Our servo rotor has almost no inertia to spare and no good place for balancing at its front. Add a piece that brings at least 0.035 kg cm² and leaves metal that can be drilled away.

It goes on a shaft seat of 17.03 mm, js6. From the shaft's shoulder, which is 20 mm across, there are 5.5 mm to the rotor core. The fixed winding round it has a 36.2 mm bore, and a fixed bearing boss ends 1 mm ahead of the shoulder. The rotor runs at 3000 rpm, accelerates at up to 58,000 rad/s² and gets warm, near 100 °C. One per motor, 3,000 motors a year.

Inertia grows with the fourth power of the diameter, so I use the bore first and the length second. At 35 mm across, the ring keeps 0.6 mm from the winding. At 4 mm wide, it leaves 1.5 mm before the core. In steel that gives about 0.043 kg cm²; aluminium would give a third of it and miss the target.

It is a plain turned ring of C45 with a reamed bore, and its flat face is free for balancing holes.

The 17.00 mm bore on the 17.03 mm seat is a press fit against the shoulder. The ring's own acceleration needs only 0.25 N m. Even 0.006 mm of interference would give 28 MPa on 160 mm², which holds nearly 4 N m with friction of 0.1, so no key is needed. Chamfers of 0.5 mm at both ends let it go on either way round.

CAD program (FreeCAD, mm):

```python
"""Inertia ring."""

import FreeCAD as App
import Part
from FreeCAD import Vector

LEAD_IN = 0.5  # chamfers of seats and spigots

INERTIA_D = 35
INERTIA_W = 4
INERTIA_BORE_D = 17

inertia = Part.makeCylinder(INERTIA_D / 2, INERTIA_W)
inertia = inertia.cut(Part.makeCylinder(INERTIA_BORE_D / 2, INERTIA_W))
rims = [e for e in inertia.Edges if isinstance(e.Curve, Part.Circle)]
inertia = inertia.makeChamfer(LEAD_IN, rims)

result = inertia
Part.show(result)
```
